This is the face by which a small ion pump is bolted to a vacuum chamber, and the pump may hang from it: 18.1 kg, or 178 N.

The sealing face is the datum. It must mate with a CF100 flange to ISO 3669: 152 mm outside, 16 M8 bolts on 130.3 mm, gasket recess 120.6 mm, knife edge 115.3 mm. The copper gasket is 2 mm thick. The bolts are 50 mm long, and pass through a 1.6 mm washer, a 20 mm mating flange, this part and a 6.8 mm nut.

On the other side comes the pump's neck, a tube of 101.6 mm outside and 97.6 mm bore, which ends 12 mm below the sealing face. Don't narrow its bore, because gas flows through it.

Test gas must be able to reach the gasket from the rim while the flanges are bolted up. The joint holds ultra-high vacuum and is baked at 350 °C. We make 400 a year.

The knife edge has to bite copper again and again without blunting, and the back has to be welded to a tube. Stainless 304L does both and bears the bake. The flange is turned, then drilled with sixteen 8.4 mm holes.

The knife's tip lies 0.65 mm below the face. When two such flanges meet, 1.3 mm is left between the tips for a 2 mm gasket, so each edge bites 0.35 mm. The outer flank slopes at 20° and ends in a 0.55 mm flat, which gives the lathe tool room beside the recess wall.

At 20 mm thick, the flange leaves 50 − 1.6 − 20 − 20 − 6.8 = 1.6 mm of bolt beyond the nut.

The neck stands in a socket 102 mm across and 8 mm deep, with 0.2 mm of play all round for raw tube. The bore above it is 97.6 mm, flush with the tube, so the weld is made from inside and closes the gap toward the vacuum. Two grooves, 1.5 mm wide, run between bolt holes from rim to recess for the test gas.

The part in OpenSCAD (millimetres):

```openscad
// Inlet flange.

$fn = 96;
FN_LARGE = 360;  // for the turned faces
eps = 0.01;

// CF100
OUTSIDE = 152;
THICK = 20;
RECESS = 120.6;
KNIFE = 115.3;
CIRCLE = 130.3;
BOLTS = 16;
HOLE = 8.4;

KNIFE_DEPTH = 0.65;
KNIFE_FLOOR = 1.2;
KNIFE_BACK = 0.2;
KNIFE_ANGLE = 20;
KNIFE_LAND = 0.55;  // the flank ends in a flat as wide as the lathe tool, below the gasket's rim
LEAK_GROOVE_W = 1.5;
INLET_CHAMFER = 1;
NECK_D = 101.6;  // 4 inch tube
NECK_WALL = 2;
NECK_SOCKET = 8;
WELD_PLAY = 0.4;
INLET_BORE = NECK_D - 2 * NECK_WALL;
NECK_SEAT = NECK_D + WELD_PLAY;

// Half the section of a CF gasket's room, below a face at height 0.
module knife_recess() {
    wall = RECESS / 2;
    tip = KNIFE / 2;
    root = KNIFE_DEPTH + (wall - KNIFE_LAND - tip) * tan(KNIFE_ANGLE);
    polygon([
        [0, eps], [0, -KNIFE_FLOOR], [tip - KNIFE_BACK, -KNIFE_FLOOR], [tip, -KNIFE_DEPTH],
        [wall - KNIFE_LAND, -root], [wall, -root], [wall, eps]
    ]);
}

module bolt_circle() {
    for (i = [0 : BOLTS - 1])
        rotate([0, 0, (i + 0.5) * 360 / BOLTS])
            translate([CIRCLE / 2, 0, 0])
                children();
}

module blank(r, h, edge) {
    rotate_extrude($fn = FN_LARGE)
        polygon([
            [0, -h], [r - edge, -h], [r, -h + edge],
            [r, -edge], [r - edge, 0], [0, 0]
        ]);
}

// Its sealing face lies on z = 0 and looks up; the tube's socket is in the back.
module cf_flange() {
    difference() {
        blank(OUTSIDE / 2, THICK, INLET_CHAMFER);
        rotate_extrude($fn = FN_LARGE)
            knife_recess();
        translate([0, 0, -THICK - eps])
            cylinder(h = THICK + 2 * eps, d = INLET_BORE, $fn = FN_LARGE);
        bolt_circle()
            translate([0, 0, -THICK - eps])
                cylinder(h = THICK + 2 * eps, d = HOLE);
        translate([0, 0, -THICK - eps])
            cylinder(h = NECK_SOCKET + eps, d = NECK_SEAT, $fn = FN_LARGE);
    }
}

// Two grooves lead test gas to the inlet gasket.
module leak_grooves() {
    for (a = [90, 270])
        rotate([0, 0, a])
            translate([0, 0, -KNIFE_FLOOR])
                linear_extrude(height = KNIFE_FLOOR + eps)
                    hull()
                        for (x = [RECESS / 2, OUTSIDE / 2])
                            translate([x, 0])
                                circle(d = LEAK_GROOVE_W);
}

difference() {
    cf_flange();
    leak_grooves();
}
```
